Four ceramic wire seals sit in the floor of this cup, which closes the end of a vacuum feedthrough. The datum is its open rim, which meets a 304 tube's rim, 28 mm across and 1.2 mm thick with a 19.5 mm mouth, and is joined to it gas-tight at the outer edge. The seals stand on a 7.9 mm square. Each has a thin metal sleeve, 5.95 mm outside and 5.3 mm inside, whose foot rests 4.5 mm from the datum and needs 1 mm of depth to be joined in. A 4.8 mm insulator runs through it to 11.5 mm, and should stand at least 3 mm out of the cup. The cup and its seals pass through a furnace at about 850 °C before the rim is joined. Inside there is vacuum, or 55 bar at room temperature. The quantity is 2,000 a year.

The furnace leaves 304 annealed, with a yield near 205 MPa, so the floor's thickness decides this part. At 4 mm a plain floor would see 1.24 × 5.5 × 9.75²/4² = 41 MPa. The holes and seats leave about 27% of the section modulus between neighbours, so about 150 MPa there. A drawn cup with a 2 mm floor would yield, and I turn this one from bar and drill it.

The four holes are 5.3 mm, continuing the sleeves' bore and clearing each insulator by 0.25 mm all round. Seats 6 mm across and 1 mm deep locate the sleeves with a braze gap of 0.025 mm. The cup is 7.5 mm high, which leaves 4 mm of insulator outside.

The rim matches the tube's for an edge weld. Inside 26 mm its face slopes away, so the joint opens in a vee that rinses and pumps out instead of trapping gas.

CAD program (build123d, mm):

```python
"""Cup."""

from build123d import *

RIM_D = 28
RIM_T = 1.2
RIM_R = 0.5
CUP_D, CUP_H, CUP_CORNER, CUP_FLARE = 24.5, 7.5, 2.5, 1
CUP_BORE, CUP_DEPTH, CUP_INSIDE_R = 19.5, 3.5, 0.4  # leaves a floor that bears 55 bar when annealed
VENT_D, VENT_DEPTH = 26, 1.5  # the rims part in an open vee inside the weld, which rinses and pumps out
PASS_D, SEAT_D, SEAT_DEPTH = 5.3, 6, 1  # holes that clear the insulators, and seats for the sleeves
PITCH = 7.9
ON_BASE = (Align.CENTER, Align.CENTER, Align.MIN)


def rimmed(d, length, flare):
    """A round body that stands on its weld rim."""
    with BuildPart() as body:
        with BuildSketch(Plane.XZ) as section:
            Polygon((0, 0), (RIM_D / 2, 0), (RIM_D / 2, RIM_T), (d / 2, RIM_T), (d / 2, length), (0, length), align=None)
            fillet(section.vertices().sort_by_distance((d / 2, RIM_T))[0], flare)
            fillet(section.vertices().sort_by_distance((RIM_D / 2, RIM_T))[0], RIM_R)
        revolve(axis=Axis.Z)
    return body.part


with BuildPart() as cup:
    add(rimmed(CUP_D, CUP_H, CUP_FLARE))
    fillet(cup.edges().group_by(Axis.Z)[-1], CUP_CORNER)
    Cylinder(CUP_BORE / 2, CUP_DEPTH, align=ON_BASE, mode=Mode.SUBTRACT)
    fillet(cup.edges(Select.LAST).group_by(Axis.Z)[-1], CUP_INSIDE_R)
    Cone(VENT_D / 2, CUP_BORE / 2, VENT_DEPTH, align=ON_BASE, mode=Mode.SUBTRACT)
    with GridLocations(PITCH, PITCH, 2, 2):
        Hole(PASS_D / 2)
        Cylinder(SEAT_D / 2, CUP_DEPTH + SEAT_DEPTH, align=ON_BASE, mode=Mode.SUBTRACT)

result = cup.part
```
